- Holds a solar panel in its tray on a toy robot, and leaves at least 30 × 21 mm of it open to the sun.
- Datum: the panel's centre; x across, y to the rear, in mm.
- Panel: 34 × 25, its face flush with the tray's rim.
- Tray outline, each side: (7, −20.2), (18, −17.4), (21, −7.4), (21, 8.6), (19, 14.4), with rounded corners. Stay inside it.
- Tray sockets, 2.8 deep: a round one, 1.6 across, at (10, −16). At (−10, −16), (19, 4.6) and (−19, 4.6) are slots 2.1 long and 1.58 wide that point at the round one.
- Tray and frame can differ by 0.15 over their width.
- Sun, dry air, a 15 N pull.
- 100,000 a year.

Sun and grip compete for the panel's edge. I give the grip about 1 mm all round: the opening is 31.9 × 22.9 mm at the panel, and its sides flare by 10° so that a low sun is shaded less.

The frame is a flat ABS moulding, 1.3 mm thick, parted at its underside. It follows the tray's outline 0.3 mm further in, so a difference in shrinkage doesn't leave it overhanging, and its upper edge is bevelled.

Four pegs, 1.6 mm across and 2.6 mm long, go into the tray. The one in the round socket locates the frame. The slots give the others 0.23 mm each way along the line to it, more than the 0.15 mm by which the pieces differ. I turn each peg so that its four lands line up with its slot; two of them then grip the slot's sides, and the other two stay free.

Four shallow grooves mark the front border.

CAD program (CadQuery, mm):

```python
"""Panel frame. The brief's datum, the panel's centre, lies at y = 14.4 here; the frame's underside is at z = 0, and its pegs point down."""

import math
import cadquery as cq

DRAFT = 1.0
LEAD_IN = 0.3
RELIEF, GRIP, LAND = 0.1, 0.04, 0.4      # a peg's core is smaller than its socket, and four lands of this width are larger; both grow with a large peg
PEG = 2.5
PEG_LENGTH = 3.0
SCRIBE, SCRIBE_DEPTH = 0.6, 0.3      # moulded panel lines
FRAME_THICK = 1.3
TRAY_HALF = [(7, -5.8, 20), (18, -3, 3), (21, 7, 10), (21, 23, 6), (19, 28.8, 2.5)]
PANEL_SIZE, PANEL_Y = (34, 25, 2), 14.4      # a flat cell
FRAME_PEGS, FRAME_PEG, FRAME_PEG_LENGTH = [(10, -1.6), (19, 19)], 1.6, 2.6
Z = cq.Vector(0, 0, 1)


def centred(u, v, width, height, r):
    return [(u + i * width / 2, v + j * height / 2, r) for i, j in ((-1, -1), (1, -1), (1, 1), (-1, 1))]


def both_sides(half):
    """An outline from its half at positive u."""
    return half + [(-u, v, r) for u, v, r in reversed(half)]


def sketch(outline, level, inset=0.0):
    """The outline with its corner radii, drawn at that level and set in all round."""
    points = [cq.Vector(u, v, level) for u, v, _ in outline]
    corners = []
    for k, point in enumerate(points):
        into = (point - points[k - 1]).normalized()
        onward = (points[(k + 1) % len(points)] - point).normalized()
        point = point + Z.cross(into + onward) * (inset / (1 + into.dot(onward)))
        turn = math.atan2(into.cross(onward).z, into.dot(onward))
        radius = outline[k][2] - inset
        reach, rise = radius * math.tan(turn / 2), radius * (1 / math.cos(turn / 2) - 1)
        corners.append((point - into * reach, point + (onward - into).normalized() * rise, point + onward * reach))
    edges = []
    for corner, following in zip(corners, corners[1:] + corners[:1]):
        edges.append(cq.Edge.makeThreePointArc(*corner))
        edges.append(cq.Edge.makeLine(corner[-1], following[0]))
    return cq.Wire.assembleEdges(edges)


def loft(outline, levels):
    """A solid through the outline at each (level, inset)."""
    return cq.Workplane(obj=cq.Solid.makeLoft([sketch(outline, *level) for level in levels], True))


def pin(d, length, root=0.5, lead_in=LEAD_IN):
    return (
        cq.Workplane("XY", origin=(0, 0, root))
        .circle(d / 2)
        .extrude(-(root + length))
        .faces("<Z")
        .chamfer(lead_in)
    )


def peg(d=PEG, length=PEG_LENGTH, root=0.5):
    """A friction peg for a socket of diameter d, with a pilot. Its lands hold 25 to 40 N by size and stay under the yield of ABS, so they spring back at each rebuild.
    The toolmaker leaves them small, and eases their grooves until the first shots hold so."""
    size = max(d / PEG, 1)
    land, grip = LAND * size, GRIP * size
    height = root + 1 + length
    base = cq.Workplane("XY", origin=(0, 0, -length))
    cross = base.rect(land, 2 * d).extrude(height).union(
        cq.Workplane("XY", origin=(0, 0, -length)).rect(2 * d, land).extrude(height)
    )
    crests = pin(d + grip, min(length, PEG_LENGTH) * 0.75, root, (grip + RELIEF) / 2 + 0.02)
    return pin(d - RELIEF, length, root, LEAD_IN - RELIEF).union(crests.intersect(cross))


slope = math.tan(math.radians(DRAFT))
bevel = 0.4
frame = loft(both_sides(TRAY_HALF), [
    (0, 0.3),
    (FRAME_THICK - bevel, 0.3 + (FRAME_THICK - bevel) * slope),
    (FRAME_THICK, 0.3 + FRAME_THICK * slope + bevel),
])

window = centred(0, PANEL_Y, PANEL_SIZE[0] - 1.6, PANEL_SIZE[1] - 1.6, 0.6)
frame = frame.cut(loft(window, [
    (-0.1, (FRAME_THICK + 0.2) * math.tan(math.radians(10))),
    (FRAME_THICK + 0.1, 0),
]))

frame = frame.cut(
    cq.Workplane("XY", origin=(0, 0, FRAME_THICK + 0.1))
    .pushPoints([(10, -0.2), (-10, -0.2)])
    .rect(4.4, 1)
    .extrude(-(0.4 + 0.1), taper=DRAFT)
)
frame = frame.cut(
    cq.Workplane("XY", origin=(0, 0, FRAME_THICK + 0.1))
    .pushPoints([(4, -2.4), (-4, -2.4)])
    .rect(SCRIBE, 7)
    .extrude(-(SCRIBE_DEPTH + 0.1), taper=DRAFT)
)

# The first peg has a round socket; the others have slots that point at it, so all four go in however the two pieces shrink.
spots = [(side * x, y) for x, y in FRAME_PEGS for side in (1, -1)]
frame_peg = peg(FRAME_PEG, FRAME_PEG_LENGTH)
for x, y in spots:
    angle = math.degrees(math.atan2(y - spots[0][1], x - spots[0][0]))
    frame = frame.union(frame_peg.rotate((0, 0, 0), (0, 0, 1), angle).translate((x, y, 0)))

result = frame
```
